Knees, ankles, antennae and one neck joint of a small walking replica all turn on the same kind of pin. There are 15 in each replica, so 750 a year.

- The fork is 2.3 mm wide over its cheeks, with a 1.1 mm slot.
- The near cheek and the 0.9 mm moving tongue have 0.5 mm holes. The far cheek has a plain 0.4 mm hole.
- The pin goes in from one side only. It must stay fixed in the far cheek while the tongue turns freely, dry, up to 105°.
- Load: 2 N at the knee, from its two cords.
- Nothing may stand out of the fork. The legs are dark, and the pin's end shows.

A knee pin sees about 1 N in each cheek. On a 0.35 mm tip that is 1 / 0.096 = 10 MPa of shear, which is little for stainless steel 303, and this grade turns cleanly at such sizes. The pin is blackened so that its end disappears in the leg.

It has two steps. The running part is 0.47 mm thick and 1.7 mm long, with 0.03 mm of play in the tongue. The tip, 0.35 mm by 0.55 mm, leaves 0.05 mm in the far cheek's hole for glue. Together they are 2.25 mm, 0.05 mm less than the fork is wide.

The shoulder between them sets the depth and keeps glue out of the bearing. A square one would rest on a ring only (0.47 - 0.40) / 2 = 0.035 mm wide, so it is turned as a 45° cone that centres itself on the hole's rim. To seat there it sinks (0.40 - 0.35) / 2 = 0.025 mm into the hole, so a tip as long as the far cheek is thick, 0.6 mm, would stand 0.025 mm out of it, where nothing may. At 0.55 mm the tip ends 0.025 mm below the cheek's face. A small chamfer leads the tip in.

The part in OpenSCAD (millimetres):

```openscad
// Fine pin. Its shoulder is a cone, which rests on the rim of the far cheek's hole.

$fn = 96;

// the two clearances come off the pin
RUNNING = 0.03;
SEATED = 0.05;
PIN_CHAMFER = 0.06;

// the forks of knees, ankles, antennae and neck
slot = 1.1;
wide = 2.3;
hole = 0.5;
seat = 0.4;

// diameter and length of each step, from the tip
tip_d = seat - SEATED;
tip = (wide - slot) / 2;
d = hole - RUNNING;
length = (wide + slot) / 2;

sink = (seat - tip_d) / 2;  // the cone sinks so far into the hole, and the tip ends as far below the cheek's face
bottom = -(tip - 2 * sink);

module pin() {
    rotate_extrude()
        polygon([
            [0, bottom],
            [tip_d / 2 - PIN_CHAMFER, bottom],
            [tip_d / 2, bottom + PIN_CHAMFER],
            [tip_d / 2, 0],
            [d / 2, (d - tip_d) / 2],
            [d / 2, length],
            [0, length]
        ]);
}

pin();
```
